Two mirrored gear trains stand back to back in a toy robot, and this piece parts them, spaces their gears and closes both boxes. From the wheel axis (x back, y up) and the middle plane between the trains, the boxes' rims lie at z = 1.4 on each side, within x = -12.2 to 33.7 and y = -27.9 to 15.5; screws of 2.2 mm pass at (-1.5, -15.2) and (-2.5, 15.2). Three common 2 mm steel pins run through at (16, -7.5), (23, 1.6) and (12, 5), with gears 17.8 mm across whose faces start at z = 1.9, 4.9 and 7.9. At (0, 0) a gear with a 4.4 mm bore starts at z = 10.9. A 20 mm motor faces it at (16, -19), z = 6.7. On the upper side, motor and gears must stand by themselves while their box is lowered over them. Loads are a few newtons, and 50,000 are needed yearly.

A plate 2.8 mm thick fills the space between the rims, and everything else stands on it, the same on both faces. Each gear pin passes through a post 3.9 mm across that ends 0.3 mm short of its gear. That post is slim enough to clear the edge of the neighbouring gear by about 0.6 mm. The hole is 2.04 mm in the middle, which locates the pin, and widens outward for the mould.

For the large gear, a 6 mm post ends at z = 10.6 and a 4.1 mm spigot goes on to 14.4, so the gear stands upright on its own. The spigot is hollow, which keeps its wall near 1 mm.

The motor rests on four short posts, and four slim pins round its body hold it in line until its box arrives. ABS keeps these positions well and matches the small loads. The piece comes from two mould plates that part in the middle, without slides.

The model, in CadQuery:

```python
"""Gear plate. It closes and locates both gearboxes and spaces the gears. The second motor and output gear stand on it while their box comes down over them."""

import math
import cadquery as cq

PITCH = 8
DRAFT = 0.7
SCREW_CLEAR = 2.5
MODULE = 0.5
PINION_TEETH, WHEEL_TEETH, OUTPUT_TEETH = 12, 34, 40
STAGE, LAST_STAGE = MODULE * (PINION_TEETH + WHEEL_TEETH) / 2, MODULE * (PINION_TEETH + OUTPUT_TEETH) / 2
GEAR_FIRST_Z = 1.9
GEAR_STEP = 3
GEAR_PIN = 2
OUTPUT_BORE = 4.4
MOTOR_AT = (16, -19)
MOTOR_Z = 6.7
MOTOR_D = 20
WELL = ((-11, -5), (-5, -11), (5.8, -11), (5.8, -26.7), (26.2, -26.7), (26.2, -9), (32.5, -4.5), (32.5, 6.5), (24.5, 12), (17.5, 14.3), (7, 14.3), (2, 11), (-5, 11), (-11, 5))
PLATE_Z = 1.4
BOX_WALL = 1.2
GEARBOX_EARS = ((-1.5, -15.2), (-2.5, 15.2))
SLOPE = math.tan(math.radians(DRAFT))


def polar(length, angle, start=(0, 0)):
    return (start[0] + length * math.cos(math.radians(angle)), start[1] + length * math.sin(math.radians(angle)))


def bearing(a, b):
    return math.degrees(math.atan2(b[1] - a[1], b[0] - a[0]))


def apex(a, from_a, b, from_b):
    """The corner of a triangle, to the left of the line from a to b."""
    base = math.dist(a, b)
    return polar(from_a, bearing(a, b) + math.degrees(math.acos((from_a ** 2 + base ** 2 - from_b ** 2) / (2 * from_a * base))), a)


FIRST_AT = polar(STAGE, 90, MOTOR_AT)
SECOND_AT = polar(STAGE, 52.5, FIRST_AT)
GEARS_AT = (FIRST_AT, SECOND_AT, apex((0, 0), LAST_STAGE, SECOND_AT, STAGE))
GEARS_Z = tuple(GEAR_FIRST_Z + k * GEAR_STEP for k in range(4))


def turned(*profile):
    """A solid of revolution about z through (radius, z)."""
    return cq.Workplane("XZ").polyline(profile).close().revolve(360, (0, 0), (0, 1))


def post(d, start, end):
    """A drafted round boss on z: d across at start, narrower at end."""
    return turned((0, start), (d / 2, start), (d / 2 - SLOPE * abs(end - start), end), (0, end))


def well_outline():
    outline = cq.Wire.makePolygon([cq.Vector(x, y, 0) for x, y in WELL], close=True)
    return outline.fillet2D(2, outline.Vertices())


def gearbox_ears():
    return (
        cq.Workplane()
        .pushPoints([(x, y - math.copysign(2, y)) for x, y in GEARBOX_EARS])
        .slot2D(4 + 5.2, 5.2, 90)
        .extrude(PLATE_Z)
    )


spigot, tip = OUTPUT_BORE / 2 - 0.15, GEARS_Z[3] + 3.5

part = cq.Workplane(obj=well_outline()).toPending().offset2D(BOX_WALL).extrude(PLATE_Z).union(gearbox_ears())

for at, z in zip((*GEARS_AT, (0, 0)), GEARS_Z):
    part = part.union(post(6 if at == (0, 0) else 3.9, 0, z - 0.3).translate((*at, 0)))
part = part.union(turned((0, PITCH), (spigot + 0.03, PITCH), (spigot - 0.04, tip - 0.5), (spigot - 0.3, tip), (0, tip)))

for dx in (-7.2, 7.2):
    for dy in (-2.8, 2.8):
        part = part.union(post(2.6, 0, MOTOR_Z - 0.05).translate((MOTOR_AT[0] + dx, MOTOR_AT[1] + dy, 0)))
for angle in (35, 145, 215, 325):
    pin = turned((0, 0), (0.92, 0), (0.8, MOTOR_Z + 3), (0.55, MOTOR_Z + 4), (0, MOTOR_Z + 4))
    part = part.union(pin.translate((*polar(MOTOR_D / 2 + 0.84, angle, MOTOR_AT), 0)))

part = part.cut(turned((0, 0), (0.9, 0), (1.08, tip), (0, tip)))
for at in GEARS_AT:
    bore = turned((0, 0), (GEAR_PIN / 2 + 0.02, 0), (GEAR_PIN / 2 + 0.1, PITCH), (0, PITCH))
    part = part.cut(bore.translate((*at, 0)))
part = part.cut(cq.Workplane().pushPoints(GEARBOX_EARS).circle(SCREW_CLEAR / 2).extrude(5, both=True))

result = part.mirror("XY", union=True)
```
